This is the output-end half of a pneumatic vane drive's housing. It holds 8 bar; 20,000 are needed a year. Datum: shaft axis and joint plane, z toward the output. Angles run anticlockwise seen from there, with 90° at the top.

- Chamber for vane and divider: bore 32 mm, end wall at z = 20, corner radius 3.
- Bearing 8 x 16 x 5, pressed in from z = 20; the 8 mm shaft passes out.
- Two 3 mm divider pins at radius 12.4, 50° and 130°, ending at z = 22.5.
- Rear half: recess 34.7 mm wide, floor at z = −2.8, with an O-ring 34.5 x 1 in a 36.2 mm gland. No air may pass the seam.
- Three M4 clamping screws, 42 mm circle, from 30°, 1.9 kN each, heads seated at z = 20.5.
- Bracket: face at z = 26.5, three M4 on a 43 mm circle from 90°, recess 16 H8, 3 mm deep.
- M5 port at 108°, z = 5.5.

At this volume I die-cast the half in A380 with 1 degree of draft outside, and machine what fits, seals or takes a thread. From the 32 mm bore to the 52.5 mm outside the wall would be 10 mm thick, so six slots, 4.8 mm wide and some 20 mm deep, are cored into the joint face.

A step of 34.64 mm enters the recess and seats on its tip alone, a ring 0.9 mm wide. The screws press that with nearly 60 MPa, which shuts the seam; the joint face stays back so that nothing else touches. The bore's mouth opens only 0.5 mm long at 10 degrees, since a full chamfer would be a groove under the vane's lips.

The bearing seat is M7 with a shoulder at z = 25, relieved to clear the inner ring. The pin holes are reamed to 3.07 mm, blind and countersunk. A 2.5 mm passage joins the port to the chamber. The boss is 2.5 mm high, short of the recess's floor. It has a 0.4 mm fillet at its foot, and flush with the face that would hold a sharp-edged recess nearly 0.3 mm off it. So the boss stands in a groove 0.8 mm wide and 0.4 mm deep, which puts the fillet below the face and lets the bracket seat; 1.1 mm of wall is left to the bearing seat.

The model, in CadQuery:

```python
"""Front housing. Carries the centring step, whose tip is the seat of the joint."""

from math import cos, radians, sin, tan
import cadquery as cq

BODY_D = 52.5  # at the joint
HALF = 26.5  # joint to mounting face
DRAFT = 1
TAPER_Z = 19  # where the barrel turns in toward the rim
RIM_D, RIM_Z = 51.2, 23.5
DOME_R, DOME_D, DOME_Z = 100, 23, 26.1  # crown radius, and where it leaves the land
LAND_W, LAND_R, LAND_CORNER = 25.4, 27.5, 0.8  # land and port strip, at the joint
PAD_W, PAD_IN, PAD_BOW, PAD_CORNER = 9.8, 14.6, 16, 0.6
PAD_ANGLES = (210, 330)
EDGE_BREAK = 0.2
RIM_BLEND, FOOT_BLEND = 0.4, 0.25  # edge of the dome, and foot of the land and the pads
BOSS_D, BOSS_H, BOSS_BLEND = 16 - 0.03, 2.5, 0.4  # centring boss, 16 f8, left bare of paint
BOSS_GROOVE_W, BOSS_GROOVE_DEPTH = 0.8, 0.4  # round the boss, sinks its fillet below the mounting face
BOSS_Z = HALF + BOSS_H
RING_D, RING_DEPTH = 13.6, 0.15  # fine V-groove in the boss's face
OPENING_D = 10
MOUNT_PCD, MOUNT_START = 43, 90
MOUNT_D = 4
MOUNT_SINK_D = 5
MOUNT_DEPTH, MOUNT_RELIEF_D = 7.5, 4.2
SCREW_PCD, SCREW_START = 42, 30
SCREW_HOLE_D = 4.3
POCKET_AF = 7.2
POCKET_CORNER = 0.5
POCKET_Z = 20.5  # floor of the pockets
PORT_ANGLE, PORT_Z = 108, 5.5
PORT_SEAT_D, PORT_SEAT_R = 8.5, 27.05
PORT_D, PORT_PITCH, PORT_SINK_D = 5, 0.8, 5.4
PORT_DEPTH, PASSAGE_D = 5, 2.5  # full thread for a stud of 4
TAP_LEAD, CHIP_ROOM = 3, 1.5  # pitches that a tap goes past the full thread, and the drill past the tap
PORT_DRILL_DEPTH = PORT_DEPTH + (TAP_LEAD + CHIP_ROOM) * PORT_PITCH
DRILL_POINT = 118
BORE_D, HUB_D, CHAMBER_L, CORNER_R = 32, 18, 40, 3
MOUTH_L, MOUTH_ANGLE = 0.5, 10  # lead-in of the bore, so shallow that the lips follow it across the seam
STEP_D, STEP_H, STEP_PLAY = 34.7, 2.8, 0.06
JOINT_GAP = 0.1  # the faces outside the step stay apart at every tolerance
CORING_R, CORING_W, CORING_DEPTH, CORING_BLEND = 21.5, 4.8, 20.4, 0.5  # hidden slots keep the die-cast wall thin enough to be sound
CORING_SPANS = ((-13, 9), (51, 91), (125, 129), (171, 193), (227, 249), (291, 313))  # degrees, with a wall of 1.5 or more to pockets and port
LEAD_IN = 0.3
BORE_R, HUB_R, WALL_Z, JOINT_Z = BORE_D / 2, HUB_D / 2, CHAMBER_L / 2, JOINT_GAP / 2
MOUTH_R = BORE_R + MOUTH_L * tan(radians(MOUTH_ANGLE))
BEARING_D = 16
BEARING_W = 5
SEAT_Z = WALL_Z + BEARING_W
SEAT_D = BEARING_D - 0.01  # 16 M7
RELIEF_D, RELIEF_DEPTH = 13, 0.3  # clears the inner ring
PIN_D = 3
PIN_R = 12.4
PIN_ANGLE = 50
PIN_HOLE_D, PIN_HOLE_DEPTH, PIN_SINK_D = PIN_D + 0.07, 3.5, 3.9  # reamed; the play takes up the moulded distance of the pins
SLOPE = tan(radians(DRAFT))


def polar(r, angle, z=0):
    return cq.Vector(r * cos(radians(angle)), r * sin(radians(angle)), z)


def point_length(d, angle=DRILL_POINT):
    """Height of a drill's or countersink's cone."""
    return d / 2 / tan(radians(angle / 2))


MOUNT_PLACES = [polar(MOUNT_PCD / 2, MOUNT_START + 120 * k) for k in range(3)]
SCREW_PLACES = [polar(SCREW_PCD / 2, SCREW_START + 120 * k) for k in range(3)]
PIN_PLACES = [polar(PIN_R, angle) for angle in (PIN_ANGLE, 180 - PIN_ANGLE)]
PORT_PLANE = cq.Plane(polar(PORT_SEAT_R, PORT_ANGLE, PORT_Z), (0, 0, 1), polar(1, PORT_ANGLE + 90))  # y points out of the port


def turned(points, plane="XZ"):
    """A closed outline of (radius, height) points, revolved."""
    return cq.Workplane(plane).polyline(points).close().revolve(360, (0, 0), (0, 1))


def chamber_room():
    """The chamber with its rounded corners."""
    return cq.Workplane().cylinder(CHAMBER_L, BORE_R).edges("%CIRCLE").fillet(CORNER_R)


def land_outline():
    """The U-shaped land, which runs on along the barrel as the port strip."""
    return (
        cq.Sketch()
        .push([(0, BODY_D / 2)])
        .rect(LAND_W, BODY_D)
        .reset()
        .circle(LAND_W / 2)
        .circle(LAND_R, mode="i")
        .clean()
        .reset()
        .vertices(">Y")
        .fillet(LAND_CORNER)
    )


def pad_outline():
    """A mounting pad with a bowed inner end."""
    return (
        cq.Sketch()
        .push([(PAD_IN + PAD_BOW, 0)])
        .circle(PAD_BOW)
        .reset()
        .rect(BODY_D + PAD_W, PAD_W, mode="i")
        .reset()
        .vertices("<X")
        .fillet(PAD_CORNER)
    )


def coring_slot(start, end):
    """A cored slot along an arc, with round ends and a blended roof."""
    foot = CORING_W / 2
    roof = foot - CORING_DEPTH * tan(radians(1.5 * DRAFT))
    section = (
        cq.Sketch()
        .polygon([(CORING_R - foot, 0), (CORING_R + foot, 0), (CORING_R + roof, CORING_DEPTH),
                  (CORING_R - roof, CORING_DEPTH), (CORING_R - foot, 0)])
        .vertices(">Y")
        .fillet(CORING_BLEND)
    )
    half_section = (
        cq.Sketch()
        .polygon([(0, 0), (foot, 0), (roof, CORING_DEPTH), (0, CORING_DEPTH), (0, 0)])
        .vertices(">>X[1]")
        .fillet(CORING_BLEND)
    )
    slot = cq.Workplane("XZ").placeSketch(section).revolve(end - start, (0, 0), (0, 1))
    round_end = cq.Workplane("XZ").placeSketch(half_section).revolve(180, (0, 0), (0, 1))
    return (
        slot.rotate((0, 0, 0), (0, 0, 1), start)
        .union(round_end.rotate((0, 0, 0), (0, 0, 1), start + 180).translate(polar(CORING_R, start)))
        .union(round_end.rotate((0, 0, 0), (0, 0, 1), end).translate(polar(CORING_R, end)))
    )


def housing_outside():
    """The skin that both halves share, up to the mounting face."""
    taper_r = BODY_D / 2 - TAPER_Z * SLOPE
    skin = turned([(0, 0), (BODY_D / 2, 0), (BODY_D / 2 - HALF * SLOPE, HALF), (0, HALF)], "YZ")
    # The domed end and its tapered rim leave the pads standing.
    dome = (
        cq.Workplane("YZ")
        .moveTo(DOME_D / 2, DOME_Z)
        .radiusArc((RIM_D / 2, RIM_Z), DOME_R)
        .lineTo(taper_r, TAPER_Z)
        .lineTo(BODY_D, TAPER_Z)
        .lineTo(BODY_D, HALF + 1)
        .lineTo(DOME_D / 2, HALF + 1)
        .close()
        .revolve(360, (0, 0), (0, 1))
    )
    pad = cq.Workplane(origin=(0, 0, TAPER_Z - 1)).placeSketch(pad_outline()).extrude(HALF / 2, taper=DRAFT)
    for angle in PAD_ANGLES:
        dome = dome.cut(pad.rotate((0, 0, 0), (0, 0, 1), angle))
    land = cq.Workplane().placeSketch(land_outline()).extrude(HALF, taper=DRAFT)
    skin = skin.cut(dome).union(land)
    skin = skin.faces("%REVOLUTION").edges("not %CIRCLE").fillet(FOOT_BLEND)
    skin = skin.edges("%CIRCLE").filter(lambda e: abs(e.Center().z - RIM_Z) < 0.01).fillet(RIM_BLEND)
    # Hexagon pockets for screw heads or nuts
    corners = [polar(POCKET_AF / 2 / cos(radians(30)), 60 * k) for k in range(6)]
    hexagon = cq.Sketch().polygon(corners + corners[:1]).vertices().fillet(POCKET_CORNER)
    pocket = cq.Workplane(origin=(0, 0, POCKET_Z)).placeSketch(hexagon).extrude(HALF - POCKET_Z, taper=-DRAFT)
    for place in SCREW_PLACES:
        skin = skin.cut(pocket.translate(place))
    # Cored slots in the joint face
    for start, end in CORING_SPANS:
        skin = skin.cut(coring_slot(start, end))
    return skin


def housing_half():
    """A half with all that is machined in it, but for the centring step."""
    half = housing_outside().cut(cq.Workplane().box(2 * BODY_D, 2 * BODY_D, 2 * JOINT_Z))
    half = half.faces(">Z").edges().chamfer(EDGE_BREAK)
    # The centring boss stands in a groove, so that the bracket's recess clears the fillet.
    groove_z = HALF - BOSS_GROOVE_DEPTH
    foot = cq.Workplane(origin=(0, 0, groove_z))
    half = (
        half.cut(foot.circle(BOSS_D / 2 + BOSS_GROOVE_W).extrude(BOSS_GROOVE_DEPTH))
        .union(foot.circle(BOSS_D / 2).extrude(BOSS_GROOVE_DEPTH + BOSS_H))
        .edges("%CIRCLE")
        .filter(lambda e: abs(e.Center().z - groove_z) < 0.001 and abs(e.radius() - BOSS_D / 2) < 0.001)
        .fillet(BOSS_BLEND)
    )
    half = half.faces(">Z").edges().chamfer(EDGE_BREAK)
    # Chamber, bearing seat and shaft opening
    half = half.cut(chamber_room())
    half = half.cut(turned([
        (0, WALL_Z), (SEAT_D / 2 + LEAD_IN, WALL_Z), (SEAT_D / 2, WALL_Z + LEAD_IN), (SEAT_D / 2, SEAT_Z),
        (RELIEF_D / 2, SEAT_Z), (RELIEF_D / 2, SEAT_Z + RELIEF_DEPTH), (OPENING_D / 2, SEAT_Z + RELIEF_DEPTH),
        (OPENING_D / 2, BOSS_Z), (0, BOSS_Z)]))
    half = half.cut(turned([
        (RING_D / 2, BOSS_Z - RING_DEPTH), (RING_D / 2 + RING_DEPTH, BOSS_Z), (RING_D / 2 - RING_DEPTH, BOSS_Z)]))
    # Blind holes for the divider's dowel pins
    pin_floor, sink_z = WALL_Z + PIN_HOLE_DEPTH, WALL_Z + (PIN_SINK_D - PIN_HOLE_D) / 2
    pin_hole = turned([
        (0, WALL_Z - 0.5), (PIN_SINK_D / 2 + 0.5, WALL_Z - 0.5), (PIN_HOLE_D / 2, sink_z), (PIN_HOLE_D / 2, pin_floor),
        (0, pin_floor + point_length(PIN_HOLE_D))])
    for place in PIN_PLACES:
        half = half.cut(pin_hole.translate(place))
    # Clamping holes, and mounting holes that run through and are relieved behind their thread
    half = (
        half.cut(cq.Workplane().pushPoints(SCREW_PLACES).circle(SCREW_HOLE_D / 2).extrude(HALF))
        .copyWorkplane(cq.Workplane(origin=(0, 0, HALF)))
        .pushPoints(MOUNT_PLACES)
        .cskHole(MOUNT_D, MOUNT_SINK_D, 90, depth=HALF)
        .cut(cq.Workplane().pushPoints(MOUNT_PLACES).circle(MOUNT_RELIEF_D / 2).extrude(HALF - MOUNT_DEPTH))
    )
    # Air port: seat, thread and the passage into the chamber
    port_core_r = (PORT_D - PORT_PITCH) / 2
    passage_start = PORT_DRILL_DEPTH + point_length(2 * port_core_r) - point_length(PASSAGE_D)
    return half.cut(turned([
        (0, 2), (PORT_SEAT_D / 2, 2), (PORT_SEAT_D / 2, 0), (PORT_SINK_D / 2, 0),
        (PORT_D / 2, -(PORT_SINK_D - PORT_D) / 2), (PORT_D / 2, -PORT_DEPTH), (port_core_r, -PORT_DEPTH),
        (port_core_r, -PORT_DRILL_DEPTH), (PASSAGE_D / 2, -passage_start),
        (PASSAGE_D / 2, HUB_R - PORT_SEAT_R), (0, HUB_R - PORT_SEAT_R)], PORT_PLANE))


step_r = (STEP_D - STEP_PLAY) / 2
step = turned([(BORE_R, JOINT_Z), (step_r, JOINT_Z), (step_r, LEAD_IN - STEP_H), (step_r - LEAD_IN, -STEP_H),
               (MOUTH_R, -STEP_H), (BORE_R, MOUTH_L - STEP_H)])

result = housing_half().union(step)
```
